Small target that tells a proximity switch where a gripper jaw stands; two a gripper, 3,000 a year. It sits in a pocket under the jaw and is shifted along the travel by an M3 spindle that turns in place. Datum: the jaw's underside and its outer end.
- Pocket: from 4 to 21.5 mm in from the end, 8.2 mm wide, 7 mm deep, corner radii 2.2 mm.
- Under the pocket's end wall a slot, 8.2 mm wide and 1.5 mm high, runs out to the jaw's end.
- Spindle: 4.5 mm above the underside, on the middle line.
- Switch: inductive, M8, 1.5 mm range, looking up; its face is 0.7 mm below the underside.

The sensed spot must be settable from 3 to 16 mm in from the end. Nothing may hang below the underside, where the guide's floor passes 0.2 mm away. Grease is present; loads are negligible.

The sensed spot must come within 3 mm of the jaw's end, but the pocket stops at 4 mm. So the cam is an L: a threaded nut that stays in the pocket, and a flag 1.1 mm thick that passes under the end wall through the slot.

An inductive switch wants steel. Free-cutting 11SMnPb30 is milled from square bar, tapped in a jig and blackened.

The nut is 3.6 mm long, about seven turns of M3, which leaves it 13.4 mm of travel between the pocket's corner radii. It is 8 mm wide, so the pocket's walls stop it from turning, and its corners are cut by 1.3 mm to reach further into the pocket's ends. The flag is 5 mm long and rides 0.9 mm from the switch. Behind it the nut's underside is raised by 1.8 mm. That part is then 2.7 mm from the switch, out of its range, so only the flag sets the switching point.

The model, in build123d:

```python
"""Switch cam. Stands on the face that the switch reads; the flag passes under the jaw's end wall.

The origin is the middle of that face, 0.2 mm above the jaw's underside; X points to the jaw's outer end.
CAM_Z and SPINDLE_Z are heights above the gripper's base, where the jaw's underside is at 68.2.
"""

from math import radians, tan
from typing import NamedTuple
from build123d import *

RIGHT = (1, 0, 0)
FOOT = (Align.CENTER, Align.CENTER, Align.MIN)
DRILL_POINT = 140
WIDTH = 60
CAM_LENGTH = 5
CAM_WIDTH = 8
CAM_FLAG = 1.1
CAM_HEIGHT = 6.6
CAM_Z = 68.4
CAM_NUT, CAM_NUT_X, CAM_NUT_CORNER, CAM_RELIEF = 3.6, -3.3, 1.3, 1.8  # the nut is set back, out of the switch's range
SPINDLE_Z = 72.7


class Holes(NamedTuple):
    """Like holes: where they open, the way they run in, and their full diameter's depth. With a pitch they are tapped."""

    mouths: list
    way: tuple
    d: float
    depth: float
    pitch: float = 0
    flat: bool = False
    lead: float = 0

    @property
    def core(self):
        return round(self.d - self.pitch, 1) if self.pitch else self.d

    @property
    def core_depth(self):
        return self.depth + 2 * self.pitch


CAM_THREAD = Holes([(CAM_NUT_X - CAM_NUT / 2, 0, SPINDLE_Z - CAM_Z)], RIGHT, 3, CAM_NUT + 1, 0.5)


def sink(*sets):
    """Cuts sets of holes from the part being built."""
    for holes in sets:
        r = holes.core / 2
        with Locations(*[Plane(mouth, z_dir=holes.way) for mouth in holes.mouths]):
            Cylinder(r, holes.core_depth, align=FOOT, mode=Mode.SUBTRACT)
            if holes.pitch:
                Cylinder(holes.d / 2, holes.depth, align=FOOT, mode=Mode.SUBTRACT)
            if holes.lead:
                Cone(holes.d / 2 + holes.lead, holes.d / 2, holes.lead, align=FOOT, mode=Mode.SUBTRACT)
            if not holes.flat:
                with Locations((0, 0, holes.core_depth)):
                    Cone(r, 0, r / tan(radians(DRILL_POINT / 2)), align=FOOT, mode=Mode.SUBTRACT)


def clipped(length, along, across, width=WIDTH):
    """The points of a rectangle whose corners are cut off."""
    quarter = [(length / 2, width / 2 - across), (length / 2 - along, width / 2)]
    half = quarter + [(-x, y) for x, y in reversed(quarter)]
    return half + [(-x, -y) for x, y in half]


CAM_NUT_PLAN = [(CAM_NUT_X + x, y) for x, y in clipped(CAM_NUT, CAM_NUT_CORNER, CAM_NUT_CORNER, CAM_WIDTH)]

with BuildPart() as cam:
    with BuildSketch():
        Polygon(*CAM_NUT_PLAN, align=None)
    extrude(amount=CAM_HEIGHT)
    Box(CAM_LENGTH, CAM_WIDTH, CAM_FLAG, align=FOOT)
    with Locations((-CAM_LENGTH, 0, 0)):
        Box(CAM_LENGTH, CAM_WIDTH, CAM_RELIEF, align=FOOT, mode=Mode.SUBTRACT)
    sink(CAM_THREAD)

result = cam.part
```
